Hot gas from a circuit breaker's arc chamber has to escape at the line end, while the arc itself stays inside. A screen across the outlet of each pole does this. x is from the pole's centre, z from the mounting panel.
- It slides into moulded grooves from the front, before the cover goes on
- Grooves run from z 26 to 60.3; at their tightest they are 25.6 mm apart, bottom to bottom, and 1.4 mm wide
- Outlet behind the screen: 22.8 mm wide or more up to z 44, then 19 mm wide, tapering slightly, up to z 58
- A live copper terminal lies 2 mm below the lower edge
- Gas comes in bursts, from faults of up to 35 kA at 400 V
- The maker's sheet dies need holes and webs of at least 3 mm
- Quantity: 300,000 a year

A metal screen would give the arc a path to the live terminal 2 mm below it. I use vulcanised fibre, which insulates and does not melt in a burst of hot gas. The screen is flat, so a steel-rule die cuts it complete from 1 mm sheet.

At 25.2 x 34 mm it slides freely in the tapered grooves and ends 0.3 mm below their top.

The gas needs open area, but in small holes, which cool it and hold back the arc. Six holes of 7 mm would give 231 mm² and still leave 3 mm webs, but would let the arc through more easily. Twelve holes of 4.3 mm, in three columns and four rows, give 12 x 14.5 = 174 mm². The narrow upper outlet covers a sliver of the outer holes. Webs are 3.1 mm between columns, 3.5 mm between rows and just over 3 mm at the edges. A fourth column does not fit: even with 3 mm holes, holes and webs would need 27 mm.

How the screen stands the pressure of a full fault has to be tested.

The model, in CadQuery:

```python
"""Vent screen, lying flat: y runs up from its lower edge, which is at z 26 in the breaker."""

import cadquery as cq

BASE_TOP = 44
SCREEN_W = 25.2
SCREEN_T = 1
SCREEN_Z = 26
CHUTE_Z = (22.5, 60)


def make_end_shield(top=BASE_TOP - 0.3):
    height = top - SCREEN_Z
    return (
        cq.Workplane("XY")
        .center(0, height / 2)
        .rect(SCREEN_W, height)
        .extrude(SCREEN_T / 2, both=True)
        .edges("|Z")
        .fillet(1)
    )


screen = make_end_shield(CHUTE_Z[1]).cut(
    cq.Workplane("XY")
    .center(0, (CHUTE_Z[1] - SCREEN_Z) / 2)
    .rarray(7.4, 7.8, 3, 4)
    .circle(2.15)
    .extrude(SCREEN_T, both=True)
)

result = screen
```
